- Carries a palletizing robot's swinging upper body on a concrete floor. 400 a year.
- Datum: swing axis at floor level; x forward, y left, z up, in mm.
- Swing reducer: sits at z 168, pilot 200 across, twelve M16 on a 270 circle.
- Fixed cable tube, 100 across, foot at z 144. Its cables come in at y 0, z 72 from a box on the rear face, x −330, held by M6 at y ±85, z 42 and 142.
- Swing stop: a steel lever 50 wide and 40 thick leans 19° each way in the x–z plane on a 25 pin at (35, −260, 45). A dog strikes it 181 above the pin; it must bend, at 12 kN m, before anything else breaks.
- Load: 12 kN down; 9 kN m tilting at rest, double in a fast lift.
- Shipping: a brace that locks the swing, on M20 at (288, 110) and (−106, −258), z 170; a fork pocket on each side face, y ±305, on M16 at x ±115, z 58 and 142.
- Earth wires: M6 in the rear face at y −120, z 60, 95 and 130.
- Floor space 750 × 700; M20 anchors.

This is a heavy hollow block with a stiff top, and weight low down does no harm, so I cast it in iron with 22 mm walls. A core leaves the underside open, and a notch at the rear lets the cables in.

Eight anchors stand on 37 mm feet. The body is cut back at its corners, so a spanner reaches them. 18 kN m over a mean spacing of 470 mm is 38 kN on four anchors, some 10 kN each. M20 anchors need about 100 mm from one to the next, or the concrete can split between them. So the two at each corner stand at x ±205, y ±265 and x ±290, y ±205, which sets them 104 mm apart, still clear of the body for a spanner. At x ±225, y ±265 and x ±285, y ±215 the spanner would have more room, but they would be only 78 mm apart.

Under the reducer the deck thickens to 40 mm, so the M16 threads end blind.

The stop lever has its own cored slot. Its round lips lie 90 mm above the pin, which leaves 91 mm to the dog: 12 kN m / 0.091 = 132 kN at the dog, 133 on the pin and about 265 on the lip. Side walls about 23 mm thick carry that, and the slot flares above the lips so that the lever has room to bend.

The model, in CadQuery:

```python
"""Base."""

import math
import cadquery as cq

DRAFT = 1.5
STOCK = 3
LEAD_IN = 0.5
SHRINK_FIT = 0.08
CUTTER = 20  # leaves the corners of the oblong faces
DRILL_POINT = 140
PITCH = {3: 0.5, 4: 0.7, 5: 0.8, 6: 1, 8: 1.25, 10: 1.5, 12: 1.75, 16: 2, 20: 2.5}


def polar(r, angle):
    return (r * math.cos(math.radians(angle)), r * math.sin(math.radians(angle)))


def circle_of(r, count, first=0.0):
    return [polar(r, first + 360 * k / count) for k in range(count)]


def facing(way, x=0.0, y=0.0, z=0.0):
    """A plane that looks along one of the piece's axes. Its x is the piece's x, or y where it looks along x."""
    sign = 1 if way[0] == "+" else -1
    normal = tuple(sign * float(way[1] == axis) for axis in "XYZ")
    return cq.Plane(origin=(x, y, z), xDir=(0, 1, 0) if way[1] == "X" else (1, 0, 0), normal=normal)


SWING_SEAL = (100, 120, 12)  # bore, od, width
BASE_LENGTH, BASE_WIDTH, FOOT_H, DECK_H, BASE_H, BASE_WALL = 670, 610, 37, 160, 168, 22
BASE_CORNER = [(335, 155), (245, 155), (150, 235), (150, 305)]  # the body is cut back round each foot
BASE_REAR = -330
BASE_BOSS_D, BOSS_UNDERSIDE, SWING_PILOT_D = 370, 128, 200
ANCHORS = [(sx * x, sy * y) for x, y in ((205, 265), (290, 205)) for sx in (1, -1) for sy in (1, -1)]  # for M20, which need 100 between them in concrete
STOP_BLOCK = (-70, 10, -297, -223, 224)  # x, x, y, y, top
STOP_PIVOT = facing("-Y", 35, -260, 45)
STOP_WIDTH = 50
STOP_THICK = 40
STOP_THROW = 19
STOP_LIP = 90
STOP_PIN = (25, 80)
STOP_HOUSING = [(-56, -37, 10), (56, -37, 10), (75, 70, 6), (100, 70), (100, 100), (-92, 100)]  # the walls round the lever's slot, cored out under both lips
BRACE_SPOTS = [(288, 110), (-106, -258)]  # for the shipping brace, which locks the swing
POCKET_SCREWS = [(x, z) for x in (-115, 115) for z in (58, 142)]  # a fork pocket is screwed to each side, and the folded robot is lifted standing on the two
CARRIER_SCREWS = circle_of(135, 12, 15)
TUBE_FOOT_Z = 144
BOX_SCREWS = [(y, z) for y in (-85, 85) for z in (42, 142)]
BASE_BONDS = [(-120, z) for z in (60, 95, 130)]  # earth wires from the inlet, to the turret and to the lid


def outline(points, radius=0):
    """A sketch through the points, with its corners rounded by radius or by a point's own third number."""
    corners = [p[:2] for p in points]
    sketch = cq.Sketch().polygon([*corners, corners[0]])
    for x, y, *own in points:
        r = own[0] if own else radius
        if r:
            sketch = sketch.reset().vertices(cq.selectors.NearestToPointSelector((x, y, 0))).fillet(r)
    return sketch.reset()


def oblong(x0, x1, y0, y1, radius=0):
    return outline([(x0, y0), (x1, y0), (x1, y1), (x0, y1)], radius)


def disc(r):
    return cq.Sketch().circle(r)


def drafted(sketch, z0, z1, edge=0, draft=DRAFT):
    """The sketch, drawn from z0 to z1 with draft; edge rounds its far rim."""
    solid = cq.Workplane("XY").placeSketch(sketch).extrude(abs(z1 - z0), taper=draft)
    if edge:
        solid = solid.faces(">Z").edges().fillet(edge)
    if z1 < z0:
        solid = solid.mirror("XY")
    return solid.translate((0, 0, z0))


def through_pivot(sketch, half):
    """The sketch on the stop's pivot plane, extruded by half to both sides."""
    return cq.Workplane(STOP_PIVOT).workplane(offset=-half).placeSketch(sketch).extrude(2 * half)


def spun(points):
    """Points (r, z), revolved about z."""
    return cq.Workplane("XZ").polyline(points).close().revolve(360, (0, 0, 0), (0, 1, 0))


def placed(tool, plane, spots):
    """The tool, at each of the plane's spots."""
    return cq.Workplane(plane).pushPoints(spots).eachpoint(lambda loc: tool.val().moved(loc), True)


def seat(plane, d, top, floor, fit=False):
    """Cutter for a round face or bore."""
    r = d / 2
    mouth = [(r, top - LEAD_IN), (r + 2 * LEAD_IN, top + LEAD_IN), (0, top + LEAD_IN)] if fit else [(r, top), (0, top)]
    return placed(spun([(0, floor), (r, floor), *mouth]), plane, [(0, 0)])


def flat(plane, x0, x1, y0, y1, top):
    """Cutter for an oblong face, cleared from top down to its plane."""
    return cq.Workplane(plane).placeSketch(oblong(x0, x1, y0, y1, CUTTER / 2)).extrude(top)


def holes(plane, spots, d, depth, kind="plain", sink=None):
    """Cutters for plain or tapped holes; sink: (d, depth)."""
    r = core = d / 2
    deep = depth + 0.5  # to the end of the drill's full diameter
    step = []
    if kind == "tapped":
        core = (d - PITCH[d]) / 2
        deep = depth + 2 * PITCH[d]
        step = [(r, -depth), (core, -depth)]
    mouth = [(0, 1), (sink[0] / 2, 1), (sink[0] / 2, -sink[1]), (r, -sink[1])] if sink else [(0, 1), (r, 1)]
    tool = spun([*mouth, *step, (core, -deep), (0, -deep - core / math.tan(math.radians(DRILL_POINT / 2)))])
    return placed(tool, plane, spots)


def base_plan(inset, radius):
    ease = (1, 0.4)
    shifts = [(1, 1), ease[::-1], ease, (1, 1)]
    corner = [(x - inset * u, y - inset * v) for (x, y), (u, v) in zip(BASE_CORNER, shifts)]
    half = corner + [(-x, y) for x, y in corner[::-1]]
    return outline(half + [(-x, -y) for x, y in half], radius)


def base_body():
    body = (
        drafted(oblong(-BASE_LENGTH / 2, BASE_LENGTH / 2, -BASE_WIDTH / 2, BASE_WIDTH / 2, 35), -STOCK, FOOT_H, 2)
        .union(drafted(base_plan(-0.5, 20), -STOCK, DECK_H, 8))
        .union(drafted(disc(BASE_BOSS_D / 2), DECK_H - 1, BASE_H + STOCK, draft=15))
        .union(drafted(oblong(*STOP_BLOCK[:4], 8), DECK_H - 10, STOP_BLOCK[4], 3))
    )
    for x, y in BRACE_SPOTS:
        body = body.union(drafted(disc(24), DECK_H - 1, DECK_H + 12, 2, 5).translate((x, y, 0)))
    return body


def base_core():
    """The hollow under the deck."""
    return (
        drafted(base_plan(BASE_WALL, 20), -STOCK, DECK_H - BASE_WALL, 10, 2)
        .union(drafted(base_plan(BASE_WALL, 20), -STOCK, -50, draft=5))
        .cut(drafted(disc(170), DECK_H - BASE_WALL + 1, BOSS_UNDERSIDE, draft=30))  # under the carrier's screws
        .cut(through_pivot(outline(STOP_HOUSING), STOP_PIN[1] / 2 + 4))  # round the stop lever's slot
        .union(drafted(oblong(290, 360, -21, 21, 10), -STOCK, 72, 6, 2))  # drain notch
        .union(drafted(oblong(-370, -280, -50, 50, 20), -STOCK, 122, 14, 2))  # cable way
        .union(spun([(0, 120), (48, 120), (46, 195), (0, 195)]))
    )


def stop_core():
    """The slot that the stop lever lies in: open below, and flared above its round lips so that the lever can bend."""
    lean, deck, half_gap = math.radians(STOP_THROW), DECK_H - STOP_PIVOT.origin.z, STOP_THICK / 2 + 1
    foot, lip = [((STOP_WIDTH / 2 + y * math.sin(lean)) / math.cos(lean), y) for y in (25, STOP_LIP)]
    mouth = lip[0] + 1.8 * (deck - STOP_LIP)
    half = [(foot[0], -40), foot, (*lip, 25), (mouth, deck)]
    slot = through_pivot(outline(half + [(-x, *rest) for x, *rest in half[::-1]]), half_gap)
    flare = drafted(oblong(-mouth - 10, mouth, -half_gap - 2.5, half_gap + 2.5), DECK_H - 1, STOP_BLOCK[4] + 12)
    return slot.union(flare.translate((STOP_PIVOT.origin.x, STOP_PIVOT.origin.y, 0)))


base = base_body().cut(base_core()).cut(stop_core())

# soles, ends and middle
for y0, y1 in ((232, 310), (-310, -232), (-252, 252)):
    base = base.cut(flat(facing("-Z"), -350, 350, y0, y1, STOCK + 3))

# rear face, lower and upper half
base = base.cut(flat(facing("-Z", z=85), BASE_REAR - 22, BASE_REAR, -310, 310, 85))
base = base.cut(flat(facing("+Z", z=84), BASE_REAR - 22, BASE_REAR, -170, 170, 78))

# reducer face, reducer pilot and cable tube seat
base = base.cut(seat(facing("+Z", z=BASE_H), BASE_BOSS_D + 10, STOCK, 0))
base = base.cut(seat(facing("+Z", z=BASE_H), SWING_PILOT_D, 0, -6, fit=True))
base = base.cut(seat(facing("+Z", z=TUBE_FOOT_Z), SWING_SEAL[0] - SHRINK_FIT, 18, 0, fit=True))

# carrier screws and brace threads
base = base.cut(holes(facing("+Z", z=BASE_H), CARRIER_SCREWS, 16, 29, "tapped"))
base = base.cut(holes(facing("+Z", z=DECK_H + 12), BRACE_SPOTS, 20, 37, "tapped", (36, 2)))

# pocket screws
for way, side in (("+Y", 1), ("-Y", -1)):
    spots = [(x, -side * z) for x, z in POCKET_SCREWS]
    base = base.cut(holes(facing(way, y=side * BASE_WIDTH / 2), spots, 16, 25, "tapped"))

# stop pin
pin_plane = cq.Workplane(STOP_PIVOT).workplane(offset=STOP_PIN[1] / 2 + 5).plane
base = base.cut(holes(pin_plane, [(0, 0)], STOP_PIN[0], STOP_PIN[1] + 12))

# anchor holes and box screws
base = base.cut(holes(facing("+Z", z=FOOT_H), ANCHORS, 24, FOOT_H, sink=(42, 1.5)))
base = base.cut(holes(facing("-X", x=BASE_REAR), [(y, -z) for y, z in BOX_SCREWS + BASE_BONDS], 6, 11, "tapped"))

result = base
```
